Inside a gantry's running wheel, two roller bearings sit 14 mm apart. One M12 screw clamps the axle, both inner rings and this part into a solid stack, at about 40 kN.

What it has to suit:
- Axle of 50 mm, which stands still and is pushed in last, when wheel and bearings are already in the carriage and nobody can see or reach the part.
- Inner ring faces from 50 to 63 mm diameter. The outer rings turn with the wheel and must not be touched.
- Between the bearings the wheel has an 80 mm bore, 14 mm long, which also turns.
- Both ends parallel, since they set the bearings' alignment.
- Wanted: 100 a year.

The part is a ring 14 mm long that presses only on the inner rings: its ends are 60 mm across, inside the 63 mm face. With a 50.5 mm bore the end area is π/4 × (60² − 50.5²) = 824 mm², so 40 kN gives 49 MPa, which C45 carries easily.

The difficulty is the blind assembly. A plain 60 mm ring would drop 10 mm in the wheel's bore and block the axle. A collar of 79 mm round the middle lets it drop only 0.5 mm, so a chamfered axle can still pick it up. The collar is 10 mm wide and stays 2 mm clear of each bearing. In service the axle and the clamping keep the collar at least 0.2 mm off the turning wheel.

It is turned from bar, faced to length and bored, then blackened.

The model, in OpenSCAD:

```openscad
// Wheel spacer.

$fn = 96;

WHEEL_WIDE = 70;
WHEEL_BEARING = [50, 90, 28];  // BS2-2210-2RS
AXLE_D = 60;
WHEEL_RIB = WHEEL_WIDE / 2 - WHEEL_BEARING[2];
WHEEL_RIB_D = WHEEL_BEARING[1] - 10;
SPACER_BORE = WHEEL_BEARING[0] + 0.5;
SPACER_OUTSIDE = [
    [AXLE_D, WHEEL_RIB],
    [AXLE_D, WHEEL_RIB - 2],
    [WHEEL_RIB_D - 1, WHEEL_RIB - 2]
];  // its collar keeps it in line for the axle

// A profile of [diameter, z], revolved about z.
module turned(profile) {
    rotate_extrude()
        polygon([for (p = profile) [p[0] / 2, p[1]]]);
}

module wheel_spacer() {
    half = concat([[SPACER_BORE, WHEEL_RIB]], SPACER_OUTSIDE);
    turned(concat(
        half,
        [for (i = [len(half) - 1 : -1 : 0]) [half[i][0], -half[i][1]]]
    ));
}

wheel_spacer();
```
